The dry heart of a pool robot: it keeps battery, motors and electronics out of the water at 2.5 m, 24.5 kPa. 15,000 a year.

Datum: robot's centre on the ground; x across, z up.

- Two gear motors lie inside along x, at y = 0, z = 86.6, faces at x = ±140. Each has a 22 mm pilot, 2 mm high, and four M3 threads on a 28 mm circle. Torque 1.5 N m, peak 3.
- Outside each motor, a seal housing, 43.8 mm in diameter and 9.5 mm deep, with its O-ring, starts at |x| = 144; its four screw ears lie on a 55 mm circle.
- Battery with holder: 232 × 66 × 39 mm, low down, on a 2 mm pad; screws at x = ±110, y = ±14, ears' underside at z = 33.
- A separate cover closes the top at z = 134, and must seal after reopening. It carries a relief valve that opens outward at 0.3 bar.
- Chassis: pads at z = 19, screws from below at x = ±126, y = ±27.
- Room: |x| below 163, |y| below 57.
- Must not feed a cell fire.

Everything inside goes in from above, so the box is one deep moulding with a single long joint at the top. Flame-retardant PC-ABS goes out by itself, so the box does not feed a cell fire, but it cannot hold one in. The gas of a failing cell has to leave through the cover's relief valve, so the box must never be closed with a cover that lacks it.

The walls are 3.5 mm. On the long sides, five outer ribs at 50 mm pitch stiffen the wall: 0.0245 × 50² / (2 × 3.5²) = 2.5 MPa between them. But the ribs taper away and end at z = 45, so at the floor the bare wall carries the load of its whole height, 111 mm: 0.0245 × 111² / (2 × 3.5²) = 12 MPa, or 15 MPa when gas pushes from inside at the valve's 30 kPa. PC-ABS yields at about 55 MPa, so the wall holds at both pressures. But 30 kPa is only where the valve starts to open: gas that comes faster than the valve passes it drives the pressure up, and the wall yields at 55 × 2 × 3.5² / 111² = 0.11 MPa. Whether the valve keeps the box below that is still to be tested, with a cell made to fail in a closed box in a test bunker. The floor spans about 80 mm and sees 6.4 MPa from its own load, and the wall's 12 MPa along its long edges.

Each end wall has a flat seat for its motor and a 22.1 mm hole for the pilot. At the peak of 3 N m, each M3 screw takes 3 / (4 × 0.014) = 54 N. Outside, a collar with a 44.2 mm bore surrounds the seal housing and its O-ring, and four bosses take its screws. A side core in the mould makes each collar.

The rim widens to a flange of 308 × 110 mm. Its groove is 2.3 mm deep for a 3 mm cord, squeezed by 23%. Sixteen screws stand outside the groove, so none of them pierces the dry space.

CAD program (CadQuery, mm):

```python
"""Motor box."""

import math
import cadquery as cq


def polar(radius, degrees):
    return radius * math.cos(math.radians(degrees)), radius * math.sin(math.radians(degrees))


def fourfold(a, b):
    return [(a, b), (-a, b), (-a, -b), (a, -b)]


BOTH = (1, -1)
DRAFT = 1.0
EASE = 0.6
PILOT = 2.7
BOSS = 7.5
LONG = 13
TAKE_UP = 0.4  # the belts from the motors to the robot's rollers, and from roller to roller, have no tensioner: their centres are this much long, for the bearings' play and a light pretension
ROLLER_Y, ROLLER_D = 160 + TAKE_UP / 2, 95
ROLLER_Z = ROLLER_D / 2
BELT_CENTRES = 164.5 + TAKE_UP  # from roller to motor, for a belt 450 mm long
DRIVE_Z = ROLLER_Z + math.sqrt(BELT_CENTRES ** 2 - ROLLER_Y ** 2)
BOX_Z, BOX_TOP, BOX_WALL = 19, 134, 3.5
BOX, BOX_FLANGE, FLANGE_T = (289.2, 91, 10), (308.4, 110, 12), 3.8  # length, width, corner radius
GROOVE = (3.8, 2.3)
GROOVE_INSET = 0.4
BOX_SCREWS = [(x, s * 51.2) for x in (-125, -75, -25, 25, 75, 125) for s in BOTH] + fourfold(150.3, 31)
BOX_FEET, BATTERY_SCREWS = fourfold(126, 27), fourfold(110, 14)
MOTOR_X, MOUNT_T, MOTOR_PILOT, MOTOR_PCD = 140, 4, 22, 28  # face of a 36 mm planetary gear motor
COLLAR_D, COLLAR_H, COLLAR_PCD, EAR_T = 44, 9.5, 55, 4
BATTERY_EAR = 33
PLAN = cq.Plane.XY()


def lean(height, draft=DRAFT):
    return abs(height) * math.tan(math.radians(draft))


def outline(size, inset=0.0):
    """A rectangle with rounded corners, moved inward by inset."""
    length, width, radius = size
    return cq.Sketch().rect(length - 2 * inset, width - 2 * inset).vertices().fillet(radius - inset)


def stack(*levels):
    """A loft through (height, size, inset) levels."""
    sketches = [outline(size, inset).moved(cq.Location((0, 0, h))) for h, size, inset in levels]
    return cq.Workplane("XY").placeSketch(*sketches).loft(ruled=True)


def posts(plane, height, points, d, length, draft=EASE):
    """Bosses, or the pins that core holes: d across at their root, narrowing along their length."""
    cone = cq.Solid.makeCone(
        d / 2, d / 2 - lean(length, draft), abs(length), cq.Vector(0, 0, 0), cq.Vector(0, 0, math.copysign(1, length))
    )
    return (
        cq.Workplane(plane)
        .workplane(offset=height)
        .pushPoints(points)
        .eachpoint(lambda place: cone.moved(place), True)
    )


def pilots(plane, height, points, depth):
    """The cored holes of thread-forming screws."""
    return posts(plane, height, points, PILOT + 0.1, depth)


def box_body(inset=0.0):
    edge = inset - lean(inset)
    return stack((BOX_TOP + inset, BOX, edge), (BOX_Z + inset, BOX, edge + lean(BOX_TOP - BOX_Z)))


MOUNTS = [cq.Plane((s * MOTOR_X, 0, DRIVE_Z), (0, s, 0), (s, 0, 0)) for s in BOTH]  # right and left motor's face, z along its shaft
MOTOR_HOLES = [polar(MOTOR_PCD / 2, 45 + 90 * k) for k in range(4)]
COLLAR_HOLES = [polar(COLLAR_PCD / 2, 45 + 90 * k) for k in range(4)]

floor, under = BOX_Z + BOX_WALL, BOX_TOP - FLANGE_T
box = box_body().union(stack((BOX_TOP, BOX_FLANGE, 0), (under, BOX_FLANGE, 0.1), (under - 0.5, BOX, 0.5)))
box = box.union(posts(PLAN, under + 1, BOX_SCREWS, BOSS - 0.3, -9.5, DRAFT))

# ribs against the water's pressure
for x in (-100, -50, 0, 50, 100):
    for s in BOTH:
        box = box.union(
            cq.Workplane("XY", origin=(x, s * 48.5, under + 1))
            .rect(3.2, 10)
            .workplane(offset=45 - (under + 1))
            .center(0, -s * 5)
            .rect(1.2, 3)
            .loft(ruled=True)
        )

box = box.cut(box_body(BOX_WALL))

top = MOUNT_T + COLLAR_H
for mount in MOUNTS:
    # the gear motors' seats
    box = box.union(cq.Workplane(mount).box(38, 38, 2, centered=(True, True, False)))
    # Round each drive shaft: a collar for the seal housing, with four bosses.
    box = box.union(posts(mount, MOUNT_T - 2, [(0, 0)], COLLAR_D + 5.4, COLLAR_H + 2))
    box = box.union(posts(mount, MOUNT_T - 2, COLLAR_HOLES, BOSS, COLLAR_H + 2))
    box = box.cut(posts(mount, top, [(0, 0)], COLLAR_D + 0.2, -COLLAR_H))
    box = box.cut(cq.Workplane(mount).workplane(offset=-1).circle((MOTOR_PILOT + 0.1) / 2).extrude(6))
    box = box.cut(cq.Workplane(mount).workplane(offset=-1).pushPoints(MOTOR_HOLES).circle(3.4 / 2).extrude(6))
    box = box.cut(pilots(mount, top, COLLAR_HOLES, -(LONG - EAR_T + 1)))

box = box.union(posts(PLAN, floor - 1, BATTERY_SCREWS + BOX_FEET, BOSS, BATTERY_EAR - floor + 1))

groove_plane = cq.Workplane("XY", origin=(0, 0, BOX_TOP - GROOVE[1]))
groove = (
    groove_plane.placeSketch(outline(BOX, GROOVE_INSET - GROOVE[0] / 2))
    .extrude(GROOVE[1])
    .cut(
        cq.Workplane("XY")
        .placeSketch(outline(BOX, GROOVE_INSET + GROOVE[0] / 2))
        .extrude(200)
    )
)
box = box.cut(groove)

box = box.cut(pilots(PLAN, BOX_TOP, BOX_SCREWS, -10.5))
box = box.cut(pilots(PLAN, BATTERY_EAR, BATTERY_SCREWS, -11))
box = box.cut(pilots(PLAN, BOX_Z, BOX_FEET, 11.5))

result = box
```
